Each drive wheel of a floor-washing robot hangs on a swing arm. This part is the arm's pivot.

- The arm turns in two flanged plain bushes, bore 8.04 mm, which bear from 19 to 23 mm on each side of the middle.
- A bent sheet fork holds the pivot: two 3 mm walls, 52.8 mm across their outer faces, with 8.00 mm reamed eyes. Its width can vary by a few tenths.
- Each bush presses on it with up to 380 N, when the machine stands on its two wheels at peak thrust.
- The arm swings 12 degrees in all.
- It works just above wet floors, with detergent.
- It goes in by hand from one side and must come out again for service.
- 4,000 a year.

The pin has to carry two bushes close to the fork's walls, stay put, and come out by hand. I turn it from 12 mm bright bar, so the head keeps the bar's size and only the shank is cut. Type 303 stainless machines freely and needs no coating in the wet.

The shank is 7.94 mm, which leaves 0.06 in the eyes and 0.10 in the bushes. Bending is small: 380 N × 3.9 mm from bush to wall is 1,480 N mm, and over a section modulus of 49 mm³ that gives 30 MPa.

A 2 mm head stops one end. At the other, a groove 6 mm in diameter and 0.8 wide takes a standard E-clip. It starts 53.3 mm from the head, 0.5 past the fork, so a fork bent slightly wide still lets the clip in. The groove lies outside the walls, so the thinnest section carries no bending. A 0.5 mm chamfer leads the pin in.

CAD program (build123d, mm):

```python
"""Pivot pin."""

import functools
import math
from build123d import *

ARM_W = 44
ARM_T = 3
PIVOT_D = 8
FORK_W = ARM_W + 2 * ARM_T + 2.8
PIVOT_GRIP = FORK_W + 0.5  # from the pin's head to its clip's groove


def rounded_wire(points):
    """A closed wire through (x, y) or (x, y, corner radius)."""
    corners = []
    for before, here, after in zip(points[-1:] + points[:-1], points, points[1:] + points[:1]):
        p, r = Vector(*here[:2]), here[2] if len(here) > 2 else 0
        a, b = ((Vector(*q[:2]) - p).normalized() for q in (before, after))
        half = math.radians(a.get_angle(b)) / 2
        corners.append([p + a * (r / math.tan(half)), p + (a + b).normalized() * (r / math.sin(half) - r), p + b * (r / math.tan(half))] if r else [p])
    edges = []
    for here, after in zip(corners, corners[1:] + corners[:1]):
        edges += [Edge.make_three_point_arc(*here)] if len(here) > 1 else []
        edges += [Edge.make_line(here[-1], after[0])] if (after[0] - here[-1]).length > 1e-6 else []
    return Wire(edges)


class Turned(BasePartObject):
    """A profile of (diameter, z) revolved about z."""

    def __init__(self, *points, mode=Mode.ADD):
        section = Plane.XZ * Face(rounded_wire([(p[0] / 2, *p[1:]) for p in points]))
        super().__init__(Solid.revolve(section, 360, Axis.Z), mode=mode)


piece = functools.cache


def clip_groove(d, groove, z, width):
    """Profile points of an E-clip's groove, DIN 6799."""
    return [(d, z), (groove, z), (groove, z + width), (d, z + width)]


PIVOT_PIN = [(0, -2), (11.4, -2), (12, -1.7), (12, 0), (PIVOT_D - 0.06, 0), *clip_groove(PIVOT_D - 0.06, 6, PIVOT_GRIP, 0.8),
             (PIVOT_D - 0.06, PIVOT_GRIP + 2.3), (PIVOT_D - 1.06, PIVOT_GRIP + 2.8), (0, PIVOT_GRIP + 2.8)]


@piece
def make_pivot_pin():
    with BuildPart() as pin:
        Turned(*PIVOT_PIN)
    return pin.part


result = make_pivot_pin()
```
